A small latch rocks a few degrees between the two walls of a pocket tool's handle, and this part is its axis. The walls are hardened stainless sheet, 1 mm thick, with outer faces 10.2 mm apart. The latch between them is 7.9 mm wide, and its bore and the wall holes will follow your diameter.

When someone leans on an open tool, the latch passes up to 400 N square to the axis. Long tools lie only 0.5 mm off the outer wall faces and sweep across them, so nothing may stand out there. It stays in for the life of the tool, in rain and sweat. Quantity: 200,000 a year.

With tools sweeping 0.5 mm away there is no room for a head or a clip, so the pin is a rivet set flush at both ends. It is 10.2 mm long, the same as the distance over the walls.

The diameter is 2.94 mm in 3 mm holes, which leaves 0.06 mm of play for the latch to rock. In double shear 400 N gives 200 / 6.8 = 29 MPa, so strength doesn't press.

The ends spread to only 3.5 mm, in 90° countersinks 0.25 mm deep. That is enough to hold the pin, and it leaves 0.75 mm of straight bore in each 1 mm wall to carry the load.

304 stainless resists rust and is soft enough to rivet. The blank is cold headed from wire and blackened.

CAD program (FreeCAD, mm):

```python
"""Latch pin."""

import FreeCAD as App
import Part
from FreeCAD import Vector

JAW_HALF = 4
SHEET = 1
CHANNEL = 2 * JAW_HALF + 0.2
WALL_Z = CHANNEL / 2 + SHEET
LATCH_RIVET = (3, 3.5, WALL_Z, 0.06)  # the pin's ends are spread 0.25 a side to hold in the thin walls


def rivet(hole, head, half, play):
    """Countersunk, and set flush on both faces."""
    r = (hole - play) / 2
    points = [(0, -half), (head / 2, -half), (r, head / 2 - r - half), (r, half - head / 2 + r), (head / 2, half), (0, half)]
    profile = Part.makePolygon([Vector(x, 0, z) for x, z in points + points[:1]])
    return Part.Face(profile).revolve(Vector(0, 0, 0), Vector(0, 0, 1), 360)


result = rivet(*LATCH_RIVET)
Part.show(result)
```
